Behind one slot in a robot's plastic front sit a camera and a floor sensor. One part should hold both. The datum is the slot's centre on the shell's inside face; "back" means into the robot.

- Slot: 12 mm wide, 22 mm high. No screws may show outside.
- The shell's inside is flat from 1 mm above the datum upward. Below that it bends forward, away from the robot, and 17 mm below the datum it lies 12 mm further forward.
- Camera: 34 x 34 x 6 mm, with a lens 14 mm across that stands 16 mm out of it. The lens looks level, 3.5 mm below the datum, and should end within 2 mm of the shell. Two 2.2 x 13 mm tapping screws, 28 mm apart, pass the camera at the lens's height.
- Floor sensor: 11 x 5 x 6 mm, with ears 16 mm wide at its back. Its window is 7.5 mm above the datum and 2 mm back, and looks 28 degrees down. It will be bonded.
- The mast stands 28 mm back.
- Both weigh 21 g together. Five a year.

Depth comes first. A 16 mm lens on a seat 17 mm deep ends 1 mm behind the datum, and about 1.5 mm behind the shell, which has begun to bend away at the lens's height. The camera's back is then at 23 mm, which leaves room for screw heads before the mast.

The holder is bonded on, so no screws show outside. Its base is 40 x 46 mm and 3 mm thick, far larger than the slot, to give the adhesive area. Only its upper 28 mm lie on the flat of the shell; the rest stands clear of the bend. Less the slot, that leaves about 1000 mm2 to bond, which is ample for 21 g. On it stands a block of 36 x 22 mm for the camera, with a 15 mm bore round the lens and two 1.75 mm pilot holes, 9 mm deep.

The sensor sits just above the lens, in a lower block 9 mm thick. Its pocket slopes at 28 degrees and has 0.3 mm of play. The ears stop on the block, so that the part fixes the angle. One degree of error would move the spot on the floor by about 19 mm. A block 7 mm thick would be too low for this: only the upper 2 mm of the 5 mm high ears would meet it, and the pocket's play would let the sensor tip by over 3 degrees, or over 60 mm on the floor. The ears' lower edge meets its shoulder 8.5 mm back, so at 9 mm the ears seat over their full height.

A level bore and a sloping pocket so close together suit printing in nylon powder, which needs no tool.

The part in FreeCAD (millimetres):

```python
"""Camera holder.

The datum is the origin; y points up and z back into the robot. EYE_Z and the sensors' places are in the robot's own frame:
there z is the height above the floor, and y runs to the rear from the robot's middle.
"""

import FreeCAD as App
import Part
from FreeCAD import Vector

WALL = 2.2
TORSO_D = 96
EYE_Z = 229
CORNER_R = 3.5  # of routed openings
PILOT = {2: 1.6, 2.2: 1.75, 2.9: 2.3, 3.5: 2.8}  # for tapping screws
CAMERA = 34
CAMERA_SCREWS = 28
HOLDER_T = 17
LENS_DROP = 3.5
FLOOR_SENSOR, FLOOR_EARS, FLOOR_PLAY = (11, 5, 6), (16, 1.5), 0.3
FRONT_LOOK = (-43.8, 236.5, 28)  # y and z of the window, and degrees below level


def pair(pitch, at=0):
    return at - pitch / 2, at + pitch / 2


def rounded_block(width, high, y, thick, radius=CORNER_R):
    """A block on z = 0 with round upright edges, centred on x = 0 and the given y."""
    block = Part.makeBox(width, high, thick, Vector(-width / 2, y - high / 2, 0))
    upright = [e for e in block.Edges if abs(e.tangentAt(e.FirstParameter).z) > 0.5]
    return block.makeFillet(radius, upright)


def sensor_room():
    """The pocket of a floor sensor, open behind the shoulder that its ears stop on."""
    width, high, deep = FLOOR_SENSOR
    w, h = width + FLOOR_PLAY, high + FLOOR_PLAY
    body = Part.makeBox(w, h, 2 * deep, Vector(-w / 2, -h / 2, -deep))
    w, h = FLOOR_EARS[0] + 1, high + 1
    ears = Part.makeBox(w, h, 30, Vector(-w / 2, -h / 2, deep))
    return body.fuse(ears)


FACE_IN = TORSO_D / 2 - WALL

look_y, look_z, down = FRONT_LOOK
room = sensor_room()
room.Placement = App.Placement(Vector(0, look_z - EYE_Z, look_y + FACE_IN), App.Rotation(Vector(1, 0, 0), -down))

# bonded behind the slot; the front floor sensor sits over the lens
holder = rounded_block(CAMERA + 6, CAMERA + 12, 6, 3)
holder = holder.fuse(rounded_block(CAMERA + 2, 22, -LENS_DROP, HOLDER_T))
holder = holder.fuse(rounded_block(FLOOR_EARS[0] + 6, 14, 9, 9, 2))  # the sensor's ears seat on it over their full height
holder = holder.removeSplitter()
holder = holder.cut(Part.makeCylinder(15 / 2, HOLDER_T, Vector(0, -LENS_DROP, 0)))
holder = holder.cut(room)
for x in pair(CAMERA_SCREWS):
    holder = holder.cut(Part.makeCylinder(PILOT[2.2] / 2, 9, Vector(x, -LENS_DROP, HOLDER_T - 9)))

result = holder
Part.show(result)
```
